This is the left upright of a 12U, 19-inch desktop rack. It leans back 8°, and we build 4,000 a year.

Datum: outer front corner at the foot; x inward, y back, z up the post.

- Panels: M6 cage nuts in 9.5 mm squares at x = 17.45. Units of 44.45 mm start at z = 52, with holes at 6.35, 22.225 and 38.1 in each. The front may reach x = 25.
- Shelves: the same pattern, facing inward, at y = 47.
- Cross bar on the front: M5 screws at x = 17, z = 14 and 44.
- Side rail on the outside: M5 screws at (y, z) = (16.4, 12.9) and (13.0, 36.7). Its floor is level, at z = 1.68 + 0.14y with coats, and meets the wall in a bend of 1.5 mm inner radius, which the post must clear. Its top flange starts at y = 41 and reaches x = 6.5.

No spanner gets inside. Cables are tied along the post. Load: 245 N vertically, 145 mm behind the front, at z = 319.

Two hole columns facing different ways, and a rail flange outboard of the rear one, lead to a G section: 24.5 mm front flange, 37 mm web, 12 mm return, then a leg back to 54 mm. The web stops short of the rail's flange and the return carries the leg 4 mm inboard of it.

It is 1.5 mm S235, punched on a turret because 88 holes repeat a few shapes, then bent three times and powder coated. The squares are 9.6 mm to leave room for the coat. Clinch nuts, pressed in while the blank is flat, go into 6.4 mm holes and need no spanner.

Six pairs of 25 x 6 mm slots take cable ties. Where slots and squares coincide, at most 39 N·m on about 670 mm³ gives 58 MPa. The foot is cut so that the leg's heel stands flat on the rail's floor and takes weight off the screws. Thirteen struck ticks mark the units.

The part in CadQuery (millimetres):

```python
"""Left post. Origin at the outer front corner; x inward, y to the rear, z up the post."""

import cadquery as cq
from math import cos, radians, sin, tan

T = 1.5  # thickness
BEND_R = 1.5
BEND_OUT = BEND_R + T
COAT = 0.08  # powder, on each face
U = 44.45
UNITS = 12
COLUMNS = 465.1
SQUARE = 9.6  # the standard's 9.5, with room for the coat
SQUARES_IN_U = (6.35, 22.225, 38.1)
LEAN = 8
SLOPE = tan(radians(LEAN))
WIDTH = 500  # over the posts' webs
POST_TOP = 588
FLANGE_W = 24.5  # leaves 451 between the posts
WEB_W = 37
RETURN_W = 12
POST_DEPTH = 54
POST_CORNER_R = 3
FIRST_U = 52
COLUMN_X = (WIDTH - COLUMNS) / 2
LEG_COLUMN_Y = 47
SQUARE_Z = [FIRST_U + n * U + z for n in range(UNITS) for z in SQUARES_IN_U]
TICK_L, TICK_W, TICK_DEPTH, TICK_X = 8, 1, 0.2, 8.6  # struck short of the bend
TICK_Z = [FIRST_U + n * U for n in range(UNITS + 1)]
SLOT_L, SLOT_W = 25, 6  # cable-tie slots
SLOT_Y = (11, 26)
SLOT_FIRST, SLOT_PITCH, SLOT_PAIRS = 96, 90, 6
SLOT_Z = [SLOT_FIRST + n * SLOT_PITCH for n in range(SLOT_PAIRS)]
TOE_Z, RETURN_Z, HEEL_Y = 3.5, 8, 40
FLOOR_Z = (T + 2 * COAT) / cos(radians(LEAN))
POST_END = [(0, TOE_Z), (BEND_OUT, TOE_Z), (WEB_W - BEND_OUT, RETURN_Z), (WEB_W + BEND_R, RETURN_Z),
            *[(y, FLOOR_Z + y * SLOPE) for y in (HEEL_Y, POST_DEPTH)]]
RAIL_SETBACK = 2  # behind the posts' front face
SHANK_D = 6.4
FRONT_SCREW_X, FRONT_SCREW_Z = 17, (14, 44)  # on the post's flange
SIDE_SCREW_Y, SIDE_SCREW_Z = 16, (10.5, 34.5)  # on the rail's wall
WEB_NUTS = [((RAIL_SETBACK + SIDE_SCREW_Y) * cos(radians(LEAN)) - z * sin(radians(LEAN)),
             (RAIL_SETBACK + SIDE_SCREW_Y) * sin(radians(LEAN)) + z * cos(radians(LEAN)))
            for z in SIDE_SCREW_Z]

post = (
    cq.Workplane("XY")
    .moveTo(FLANGE_W, 0)
    .lineTo(BEND_OUT, 0)
    .tangentArcPoint((0, BEND_OUT), relative=False)
    .lineTo(0, WEB_W - BEND_OUT)
    .tangentArcPoint((BEND_OUT, WEB_W), relative=False)
    .lineTo(RETURN_W - BEND_OUT, WEB_W)
    .tangentArcPoint((RETURN_W - T, WEB_W + BEND_R), relative=False)
    .lineTo(RETURN_W - T, POST_DEPTH)
    .lineTo(RETURN_W, POST_DEPTH)
    .lineTo(RETURN_W, WEB_W + BEND_R)
    .tangentArcPoint((RETURN_W - BEND_OUT, WEB_W - T), relative=False)
    .lineTo(BEND_OUT, WEB_W - T)
    .tangentArcPoint((T, WEB_W - BEND_OUT), relative=False)
    .lineTo(T, BEND_OUT)
    .tangentArcPoint((BEND_OUT, T), relative=False)
    .lineTo(FLANGE_W, T)
    .close()
    .extrude(POST_TOP)
    .faces(">Z").edges(">X or >Y").fillet(POST_CORNER_R)
)

# Lower end, cut to the lean
post = post.cut(
    cq.Workplane("YZ")
    .polyline([(0, 0), (POST_DEPTH, 0), *reversed(POST_END)]).close()
    .extrude(FLANGE_W)
)

# Front flange: holes for cage nuts and clinch nuts
post = post.cut(
    cq.Workplane("XZ")
    .pushPoints([(COLUMN_X, z) for z in SQUARE_Z]).rect(SQUARE, SQUARE)
    .pushPoints([(FRONT_SCREW_X, z) for z in FRONT_SCREW_Z]).circle(SHANK_D / 2)
    .extrude(-T)
)

# Rear leg: holes for cage nuts. Web: cable-tie slots, holes for clinch nuts
post = post.cut(
    cq.Workplane("YZ")
    .pushPoints([(LEG_COLUMN_Y, z) for z in SQUARE_Z]).rect(SQUARE, SQUARE)
    .pushPoints([(y, z) for y in SLOT_Y for z in SLOT_Z]).slot2D(SLOT_L, SLOT_W, 90)
    .pushPoints(WEB_NUTS).circle(SHANK_D / 2)
    .extrude(RETURN_W)
)

# Unit ticks
post = post.cut(
    cq.Workplane("XZ")
    .pushPoints([(TICK_X, z) for z in TICK_Z]).rect(TICK_L, TICK_W)
    .extrude(-TICK_DEPTH)
)

result = post
```
